A towel arm is kept from swinging freely by a spring stack that presses on its knuckle. This part passes the force from the still springs to the turning knuckle. Heights are from the floor it presses on.

- Knuckle: a well 14.6 mm wide, its floor open in the middle by 12 mm.
- Pin: fixed, 9.98 mm across, ending 0.9 mm above the floor, with a flat 4 mm from the axis on its last 1.5 mm.
- Springs: 12.5 mm outside, 6.2 mm inside, resting on this part by their outer edge with about 400 N. They must not be turned by the knuckle or touch the pin.
- No more than 1.5 mm high.
- Greased; some damp.
- 40,000 a year.

If this washer turned with the knuckle, it would work on the springs and their screw, and the setting would drift. So its hole is D-shaped: 10.1 mm round, with a flat 4.05 mm from the axis, which keys it to the pin with 0.05 mm of play.

It is 14.4 mm across, free in the well, and bears on the floor from 12 mm outward. That is 50 mm², so 400 N gives 8 MPa, mild for a greased face. The springs' 12.5 mm edge sits over this ring, so the washer is hardly bent.

At 1.2 mm thick it stands 0.3 mm above the pin's end, so the springs stay clear of the pin. Hard 301 stainless strip resists wear and damp, and one stroke of a compound die pierces and blanks it.

CAD program (FreeCAD, mm):

```python
"""Thrust washer. Keyed to the pin, so that springs and screw stand still; it runs greased on the floor of the knuckle's well."""

import math
import FreeCAD as App
import Part
from FreeCAD import Vector

PIN_D = 10
FLAT_AT = 4
KEY_PLAY = 0.1
THRUST_D, THRUST_T = 14.4, 1.2

bore_r = (PIN_D + KEY_PLAY) / 2
flat_y = FLAT_AT + KEY_PLAY / 2
flat_x = math.sqrt(bore_r**2 - flat_y**2)

left = Vector(-flat_x, flat_y, 0)
right = Vector(flat_x, flat_y, 0)
flat = Part.LineSegment(left, right).toShape()
arc = Part.Arc(right, Vector(0, -bore_r, 0), left).toShape()
bore = Part.Face(Part.Wire([flat, arc])).extrude(Vector(0, 0, THRUST_T))

washer = Part.makeCylinder(THRUST_D / 2, THRUST_T).cut(bore)

result = washer
Part.show(result)
```
